The hinge carries the lower end of a drop-out fuse holder on a 27 kV line, lets it swing down and lets a lineman lift it off; 20,000 a year. Datum is the pivot axis at mid-width.

A steel tongue 31.5 mm wide has its underside 30 mm above, ends 46 mm behind and is bolted with M8 at 65.5 mm behind. A copper strap 28 mm wide goes under the same bolt. The holder's trunnion has 11 mm pivots, 72 mm over their ends, and a body 61.2 mm wide. Sectors of 16.5 mm radius fill the body's outer 3.6 mm on each side; with the holder closed they span from 75 to 250 degrees, counted from straight ahead up and over to the back. They must keep the holder captive to about 110 degrees of swing and free it, up and backward, from about 135. Two contact fingers hang from 3 mm rivets 31 and 41 mm behind, 20.5 mm to each side. The pivots bear 300 N downward, and 100 A passes.

Pockets, inner tracks and a channel in one conducting piece call for a casting; bent sheet would need the tracks riveted in. I choose investment-cast brass, with only the bolt and rivet holes drilled.

The cheeks are 4 mm thick and 62 mm apart, which leaves 0.4 mm beside the trunnion. Each has an 11.5 mm pocket that opens up and backward at 135 degrees, with a beak hooked over the pivot. The bearing pressure is low: 300 / (2 x 4 x 11) = 3.4 MPa. Inside each cheek a track of 16.8 mm radius covers the trunnion's sector with 0.3 mm of play. The sector has to turn out from under it before the pivots can leave.

On top, a channel 32 mm wide keys the tongue, so one bolt is enough. Flanges beside it take the finger rivets. Just behind the bolt, a short throat 28.6 mm wide keeps the strap roughly square until the nut is tight. A low rib stiffens each cheek.

The part in CadQuery (millimetres):

```python
"""Hinge."""

import math

import cadquery as cq

MID_Z, HALF_LENGTH = 225.5, 169.5  # height of the insulator's middle, and from there down to the steel tongue's underside
LOW_Z = MID_Z - HALF_LENGTH
BAR_W = 28
BOLT_X = 65.5
CHANNEL_W = 32
BOLT_HOLE = 9
RIVET_PLAY = 0.2
HINGE_T = 4
BOLT_EYE_D = 22
PIVOT = cq.Vector(131, 0, 26)
DECK_Z = LOW_Z - PIVOT.z
HINGE_W, HINGE_BACK_W, THROAT_W, HINGE_BACK, HINGE_SHOULDER, HINGE_WINDOW = 70, 38, BAR_W + 0.6, -71, -52, -49
SEAT_D = 11.5
SEAT_WAY = 135
SECTOR_R = 16.5
TRACK_R, TRACK_GAP, TRACK_BACK = SECTOR_R + 0.3, 54, -21
FINGER_Y = 20.5
FINGER_RIVETS = (-41, -31)


def polar(r, angle):
    return cq.Vector(r * math.cos(math.radians(angle)), r * math.sin(math.radians(angle)), 0)


def outline(sketch, corners):
    """A closed line through (x, y) or (x, y, corner radius)."""
    points = [cq.Vector(c[0], c[1], 0) for c in corners]
    for i, (corner, p) in enumerate(zip(corners, points)):
        r = corner[2] if len(corner) > 2 else 0
        to_last = (points[i - 1] - p).normalized()
        to_next = (points[(i + 1) % len(points)] - p).normalized()
        half = to_last.getAngle(to_next) / 2
        start = p + to_last * (r / math.tan(half)) if r else p
        sketch = sketch.lineTo(start.x, start.y) if i else sketch.moveTo(start.x, start.y)
        if r:
            middle = p + (to_last + to_next).normalized() * (r / math.sin(half) - r)
            end = p + to_next * (r / math.tan(half))
            sketch = sketch.threePointArc((middle.x, middle.y), (end.x, end.y))
    return sketch.close()


def prism(corners, width):
    """An outline in XZ, drawn out evenly to both sides."""
    return outline(cq.Workplane("XZ", origin=(0, width / 2, 0)), corners).extrude(width)


def cross_bar(d, length):
    """A cylinder along Y through the pivot."""
    return cq.Workplane("XZ", origin=(0, length / 2, 0)).circle(d / 2).extrude(length)


def hinge_room():
    """The hollow between the cheeks, under the base and the flanges."""
    inside, throat = HINGE_W / 2 - HINGE_T, THROAT_W / 2
    half = [(HINGE_BACK - 5, throat), (HINGE_BACK + 2, throat, 3), (HINGE_SHOULDER + 1, inside, 3), (20, inside)]
    room = outline(
        cq.Workplane("XY", origin=(0, 0, DECK_Z - 100)),
        half + [(c[0], -c[1], *c[2:]) for c in half[::-1]],
    ).extrude(200)
    base = prism([(-100, DECK_Z - HINGE_T), (HINGE_WINDOW, DECK_Z - HINGE_T), (HINGE_WINDOW, DECK_Z), (0, DECK_Z), (0, 200), (-100, 200)], HINGE_W)
    # the tracks
    tracks = (
        prism([(TRACK_BACK, 0, 1.5), (0, 0), (0, DECK_Z), (TRACK_BACK, DECK_Z)], 2 * inside)
        .cut(cross_bar(2 * TRACK_R, HINGE_W))
        .cut(cq.Workplane("XY").box(200, TRACK_GAP, 200))
    )
    return room.cut(base).cut(tracks)


holes = True

top, side = DECK_Z + HINGE_T, HINGE_W / 2
left, right = polar(SEAT_D / 2, SEAT_WAY + 90), polar(SEAT_D / 2, SEAT_WAY - 90)
beak = right + polar(5, SEAT_WAY)  # it hooks over the pivot
hinge = prism([(HINGE_BACK, top - 3), (HINGE_BACK, 21), (HINGE_SHOULDER, 20), (-4, -20, 4), (5.5, -20, 4), (12, -15, 4), (12, 32, 1.5), (7.8, 32, 1.5), (6.5, 15, 2),
               (2.5, 12.5, 2), (beak.x, beak.y, 1.5), right.toTuple(), left.toTuple(), (left + polar(9.5, SEAT_WAY)).toTuple(), (-15.5, top, 3), (HINGE_SHOULDER, top)], HINGE_W)
hinge = hinge.cut(cross_bar(SEAT_D, HINGE_W))
plan = outline(
    cq.Workplane("XY", origin=(0, 0, -50)),
    [(HINGE_BACK, -HINGE_BACK_W / 2), (HINGE_SHOULDER, -side), (20, -side), (20, side), (HINGE_SHOULDER, side), (HINGE_BACK, HINGE_BACK_W / 2)],
).extrude(100)
hinge = hinge.intersect(plan)

# a rib on each cheek
(x0, z0), (x1, z1) = (-42, 22.5), (-2, -12)
ribs = (
    cq.Workplane("XZ", origin=(0, side + 1.5, 0))
    .pushPoints([((x0 + x1) / 2, (z0 + z1) / 2)])
    .slot2D(math.hypot(x1 - x0, z1 - z0) + 3, 3, math.degrees(math.atan2(z1 - z0, x1 - x0)))
    .extrude(2 * (side + 1.5))
)
hinge = hinge.union(ribs).faces("<Y or >Y").edges().fillet(1)
hinge = hinge.cut(hinge_room())

# the tongue lies in this channel
hinge = hinge.cut(cq.Workplane("XY", origin=(0, 0, DECK_Z)).box(200, CHANNEL_W, 10, centered=(True, True, False)))
# eye round the bolt
hinge = hinge.union(
    cq.Workplane("XY", origin=(BOLT_X - PIVOT.x, 0, DECK_Z - HINGE_T)).circle(BOLT_EYE_D / 2).extrude(HINGE_T)
)
if holes:
    hinge = (
        hinge.copyWorkplane(cq.Workplane("XY", origin=(0, 0, top)))
        .pushPoints([(BOLT_X - PIVOT.x, 0)])
        .hole(BOLT_HOLE)
        .pushPoints([(x, y) for x in FINGER_RIVETS for y in (-FINGER_Y, FINGER_Y)])
        .hole(3 + RIVET_PLAY)
    )

result = hinge
```
